Sixteen of these per lifter, 4,800 a year: the piece that joins a vacuum pad to the bracket above it and keeps the two apart.

Take the top of the pad plate as datum. The bracket's foot, 6.35 mm thick, must lie 17 mm above it. An M8 x 16 bolt with a 1.6 mm washer comes down through the foot. The pad plate has an M10 thread 12.9 mm long, open to the vacuum below. At its mouth is a seat 14 mm across and 1.2 mm deep for an O-ring 10 x 1.5. Below the plate, 6 mm are free for a projecting end.

Four pieces share one pad's load: 2.45 kN of pull with the slab flat, so 610 N each, and about 310 N each sideways with the slab upright. No air may get in past the thread or through the piece, and a spanner must be able to tighten it. It is splashed with water and stone grit.

The piece is screwed into a vacuum space, so it has to seal as well as carry. A hexagon 17 mm across flats covers the 14 mm seat and presses the O-ring into it, and it also takes the spanner. Below the hexagon the stud has a plain collar, 10 mm across and 1 mm long, so the ring lies on a smooth surface and not on thread. The collar has to be shorter than the seat, which is only 1.2 mm deep: a collar of 1.5 mm would stop on the plate's thread with the hexagon still 0.3 mm clear of the plate, and the 1.5 mm ring wouldn't be squeezed and could leak. With 1 mm, the hexagon lands on the plate and squeezes the ring by 0.3 mm.

The M8 thread on top is blind. A through hole would let air into the pad. It is 10 mm deep, and the bolt uses 16 − 6.35 − 1.6 = 8 mm of it.

The hexagon is 17 mm high, as the bracket asks. The M10 stud is 14 mm long, uses the plate's thread to its end and projects by 1.1 mm. Its weakest place is the 7.7 mm relief behind the collar: 610 N / 46.6 mm² = 13 N/mm² from the pull. The sideways load bends it harder: even with the whole height of 17 mm as lever, 310 N × 17 mm / 44.8 mm³ = 118 N/mm², about a third of the yield of drawn free-cutting steel.

With 4,800 a year, turning from hexagon bar in free-cutting steel suits it, as the flats come with the bar. Zinc plating protects it from the wet.

The part in FreeCAD (millimetres):

```python
"""Pad spacer."""

import math

import FreeCAD as App
import Part
from FreeCAD import Vector

G18, G14, G12 = 9.73, 13.16, 20.96  # ISO 228 G1/8, G1/4, G1/2
PITCH = {G18: 0.907, G14: 1.337, G12: 1.814, 3: 0.5, 4: 0.7, 5: 0.8, 6: 1, 8: 1.25, 10: 1.5, 16: 1.5, 20: 1.5}
CORE = {m: round(m - pitch, 1) for m, pitch in PITCH.items()}  # tap drills
RUN_OUT, POINT = 2, 0.3  # pitches drilled beyond a thread; a drill's point, in diameters
RELIEF = {5: (3.7, 1.5), G18: (8.2, 2), 10: (7.7, 2.65), G14: (11.1, 2.65), 16: (13.7, 3.15)}  # neck and width behind an outside thread
UP = Vector(0, 0, 1)
DOWN = Vector(0, 0, -1)
SPACER_FLATS, SPACER_H = 17, 17
SPACER_THREAD, SPACER_STUD, SPACER_SOCKET = 10, 14, 10
SPACER_COLLAR = 1  # shorter than the O-ring's seat is deep (1.2), so that the hexagon lands on the plate


def blind(d, start, way, depth):
    """A hole that ends in the drill's point."""
    hole = Part.makeCylinder(d / 2, depth, start, way)
    return hole.fuse(Part.makeCone(d / 2, 0, POINT * d, start + way * depth, way))


def tap(m, start, way, depth):
    """A blind thread with its tap drill."""
    thread = Part.makeCylinder(m / 2, depth, start, way)
    return thread.fuse(blind(CORE[m], start, way, depth + RUN_OUT * PITCH[m]))


def disc(d, z0, z1):
    return Part.makeCylinder(d / 2, z1 - z0, Vector(0, 0, z0), UP)


def hexagon(flats, z0, z1):
    r = flats / 2 / math.cos(math.radians(30))
    corners = [Vector(r * math.cos(math.radians(a)), r * math.sin(math.radians(a)), z0) for a in range(0, 360, 60)]
    outline = Part.makePolygon(corners + corners[:1])
    return Part.Face(outline).extrude(Vector(0, 0, z1 - z0))


def spin(*profile):
    """Revolves the corners (r, z) about z."""
    corners = [Vector(r, 0, z) for r, z in profile]
    section = Part.Face(Part.makePolygon(corners + corners[:1]))
    return section.revolve(Vector(0, 0, 0), UP, 360)


def stud(m, shoulder, tip):
    """An outside thread along z, with a relief at its shoulder and a chamfer at its tip."""
    (neck, width), way = RELIEF[m], 1 if tip > shoulder else -1
    return spin((0, shoulder), (neck / 2, shoulder), (neck / 2, shoulder + way * width), (m / 2, shoulder + way * width),
                (m / 2, tip - way * (m - neck) / 2), (neck / 2, tip), (0, tip))


body = hexagon(SPACER_FLATS, 0, SPACER_H).multiFuse([
    disc(SPACER_THREAD, -SPACER_COLLAR, 0),
    stud(SPACER_THREAD, -SPACER_COLLAR, -SPACER_STUD),
])
body = body.cut(tap(8, Vector(0, 0, SPACER_H), DOWN, SPACER_SOCKET))  # blind, so that it can't leak

result = body.removeSplitter()
Part.show(result)
```
